A steel cable tube, 56 mm in diameter, turns with a robot up to 165° each way at 25 rpm, and needs a steady below its fixed upper end where it passes through the cast base. The base has a 70 mm machined bore, and a ledge in it where the hole narrows to 62 mm as cast. A steel sleeve fitted from above ends 3.5 mm over that ledge. Only light side pulls from the cables act here, and nobody can reach the place to grease it. One per robot, 600 a year.

With no grease and little load, the answer is a plastic bush. The rubbing speed is only π × 56 × 25 / 60 = 73 mm/s. Acetal runs dry on steel at that speed and does not wear the tube. It is turned from tube, since 600 a year of so plain a ring need no mould.

The bore is 56.6 mm, so the tube turns freely. A flange 3 mm thick and 69.8 mm across rests on the ledge and is centred by the machined bore. The sleeve above traps it with 0.5 mm to spare, so it needs no screw or glue. The body reaches 20 mm down into the cast hole. At 60.5 mm it has 0.75 mm all round, but only in a hole that is true to the machined bore. A cored hole can lie 1 to 2 mm off, which puts 0.25 to 1.25 mm of iron in the body's way: it then does not go in, or is squeezed onto the tube. So the base's designer is asked to have the cast hole bored to 62 mm, down to 21 mm below the ledge, in one setting with the 70 mm bore. Where the core lay off, the tool cuts on one side only, and the other side merely has more room. The model below is of the liner alone.

The part in CadQuery (millimetres):

```python
"""Cable liner. z points up and is measured from the floor under the robot: the ledge is at LINER_SEAT."""

import cadquery as cq

LEAD_IN = 0.5
SLEEVE_D = 70
CABLE_TUBE_D = 56
LINER_SEAT = 225.5

flange = (
    cq.Workplane("XY", origin=(0, 0, LINER_SEAT))
    .circle((SLEEVE_D - 0.2) / 2)
    .extrude(3)
    .faces("<Z or >Z")
    .edges()
    .chamfer(LEAD_IN)
)

# The body needs the base's hole bored to 62, true to the bore that centres the flange.
result = (
    cq.Workplane("XY", origin=(0, 0, LINER_SEAT - 20))
    .circle((CABLE_TUBE_D + 4.5) / 2)
    .extrude(20)
    .faces("<Z")
    .edges()
    .chamfer(LEAD_IN)
    .union(flange)
    .faces(">Z")
    .workplane(origin=(0, 0, LINER_SEAT + 3))
    .hole(CABLE_TUBE_D + 0.6)
    .faces("<Z or >Z")
    .edges(cq.selectors.RadiusNthSelector(0))
    .chamfer(LEAD_IN)
)
```
